This is the pressure tube of a double-acting steering cylinder for a boat, 3,000 a year.

Inside it a piston 10 mm long travels 150 mm between two end caps. The piston's seal and guide ring run in a 26 mm H8 bore; the seal is 26.6 mm across when free, and goes in through one end. Both caps are alike here. Measured inward from the tube's end face, each has a 27.5 mm relief over the first 2 mm, an M29 × 1 external thread from there to 8 mm, then a 25.96 mm pilot up to 16 mm, where the piston stops. An O-ring sits on the pilot from 12.5 to 14.5 mm. The cap's shoulder, 37 mm across, bears on the end face.

Working pressure is 50 bar and proof pressure 75 bar, which pulls on each cap with 3.1 kN. The cylinder has to be light, and lives in salty damp air.

Length follows from the travel: 150 mm of stroke, 10 mm of piston and 16 mm of cap at each end make 192 mm.

For low mass I take drawn 6061-T6 aluminium tube, turned and threaded at both ends, with the bore finished by honing, and anodised against salt. The outside is 32 mm. At 75 bar the 3 mm wall carries 7.5 × 26 / (2 × 3) = 33 MPa. The thinnest place is over the threads, 1.5 mm, but the O-rings sit further in, so that wall only takes the caps' pull: 3,134 N / 144 mm² = 22 MPa.

Seals have to pass the thread unharmed. Its crests stand at 28 mm, clear of the 26.6 mm seal, and from 8.5 to 11 mm a cone leads down to the bore and squeezes the seal in gently. The bore is at full size before the O-ring's place at 12.5 mm. Both ends are alike.

The model, in CadQuery:

```python
"""Barrel."""

import cadquery as cq

BARREL_D, BARREL_L, FINE_EDGE = 32, 192, 0.3
BORE = 26  # H8
JOINT_THREAD = 29
JOINT_CORE = 28
JOINT_L = 8
LEAD_Z, CONE_L = 8.5, 2.5  # cone that leads the seals into the bore
BARREL_MOUTH = [(JOINT_THREAD + FINE_EDGE, 0), (JOINT_THREAD, FINE_EDGE / 2), (JOINT_THREAD, JOINT_L), (JOINT_CORE, JOINT_L), (JOINT_CORE, LEAD_Z), (BORE, LEAD_Z + CONE_L)]


def turned(*outline):
    """A solid of revolution about z, from its (diameter, z) corners."""
    return (
        cq.Workplane("XZ")
        .polyline([(d / 2, z) for d, z in outline])
        .close()
        .revolve(360, (0, 0, 0), (0, 1, 0))
    )


barrel = turned(
    *BARREL_MOUTH,
    (BORE, BARREL_L / 2),
    (BARREL_D, BARREL_L / 2),
    (BARREL_D, FINE_EDGE),
    (BARREL_D - 2 * FINE_EDGE, 0),
).mirror("XY", (0, 0, BARREL_L / 2), union=True)

result = barrel
```
